A drone that also drives needs a tyre that cannot go flat and that softens its landings.

The rim's seat has a radius of 81 mm and is 52 mm wide. A lip rises on each side to 82.4 mm and ends 29 mm from the middle plane. The rolling radius must be 103 mm. A skid's end lies 38.5 mm inboard of the middle plane.

Each wheel carries about 92 N at rest. A touchdown should not load it with more than 900 N, which needs roughly 10 mm of give from tyre and frame together. It drives at up to 1.9 m/s on grass, gravel and paving, and it scrubs sideways when the drone turns on the spot. The tyre must stay on without glue. Four a drone, 400 a year.

Without air, the rubber itself must give. Natural rubber is springy and resists tearing. The tyre is pressed in a two-plate mould parted on its middle plane.

A ring of 48 cells runs right through the width, each 8.5 × 6.5 mm, with walls of about 3 mm between them. They let the tread sink on landing. How far it sinks at 900 N must be tested.

The tyre is 64 mm wide, which leaves 6.5 mm to the skid's end. Its crown falls from 103 to 94 mm at the shoulders, which eases turning on the spot. Each side has 24 staggered grooves for grip, 2.5 mm deep near the middle and 1 mm at the shoulders.

The inside is moulded at 79.4 mm and stretches 2 % onto the seat, between the lips. The weak spot is at the outer edge of each groove. If the grooves stayed 2.5 mm deep right out to the shoulders, only 0.65 mm of rubber would cover the cell there, and gravel would tear that. So they run out to 1 mm deep, which leaves 2.15 mm over the cell.

The model, in build123d:

```python
"""Tyre."""

from build123d import *

WHEEL_R = 103
TYRE_W = 64
TYRE_SHOULDER = 94
RIM_R = 81
GROOVES, GROOVE_W, GROOVE_DEPTH = 24, 13, 2.5
GROOVE_END_DEPTH = 1  # at the shoulders, to keep rubber over the cells


def brick(xs, ys, zs, mode=Mode.ADD):
    with Locations((sum(xs) / 2, sum(ys) / 2, sum(zs) / 2)):
        Box(abs(xs[1] - xs[0]), abs(ys[1] - ys[0]), abs(zs[1] - zs[0]), mode=mode)


TYRE_BEAD, BEAD_R, TYRE_STRETCH = 26, RIM_R + 1.4, 1.6


def tyre_crown(depth, end_depth=0):
    """The tyre's section, with its crown lowered by depth in the middle and by end_depth at the shoulders."""
    half = TYRE_W / 2
    with BuildSketch(Plane.XZ) as sketch:
        with BuildLine():
            ThreePointArc((TYRE_SHOULDER - end_depth, -half), (WHEEL_R - depth, 0), (TYRE_SHOULDER - end_depth, half))
            Polyline((TYRE_SHOULDER - end_depth, half), (BEAD_R + 0.2, half), (BEAD_R + 0.2, TYRE_BEAD + 1), (RIM_R - TYRE_STRETCH, TYRE_BEAD - 0.5), (RIM_R - TYRE_STRETCH, 0.5 - TYRE_BEAD),
                     (BEAD_R + 0.2, -TYRE_BEAD - 1), (BEAD_R + 0.2, -half), (TYRE_SHOULDER - end_depth, -half))
        make_face()
    return sketch.sketch


with BuildPart() as groove:
    with BuildSketch(Plane.YZ.offset(RIM_R)):
        with Locations((0, TYRE_W / 2 + 1.5)):
            SlotOverall(TYRE_W, GROOVE_W, rotation=90)
    extrude(amount=WHEEL_R)
    revolve(tyre_crown(GROOVE_DEPTH, GROOVE_END_DEPTH).rotate(Axis.Z, -20), Axis.Z, 40, mode=Mode.SUBTRACT)
    brick((0, TYRE_SHOULDER - GROOVE_DEPTH - 2), (-20, 20), (0, 2 * TYRE_W), Mode.SUBTRACT)
with BuildPart() as tyre:
    revolve(tyre_crown(0), Axis.Z)
    for start, flip in ((4, 0), (4 + 180 / GROOVES, 180)):
        with Locations(*[Rot(0, 0, start + k * 360 / GROOVES) * Rot(flip, 0, 0) for k in range(GROOVES)]):
            add(groove.part, mode=Mode.SUBTRACT)
    with BuildSketch():  # cushion cells
        with PolarLocations(87.6, 2 * GROOVES, 4):
            SlotOverall(8.5, 6.5, rotation=90)
    extrude(amount=TYRE_W / 2, both=True, mode=Mode.SUBTRACT)

result = tyre.part
```
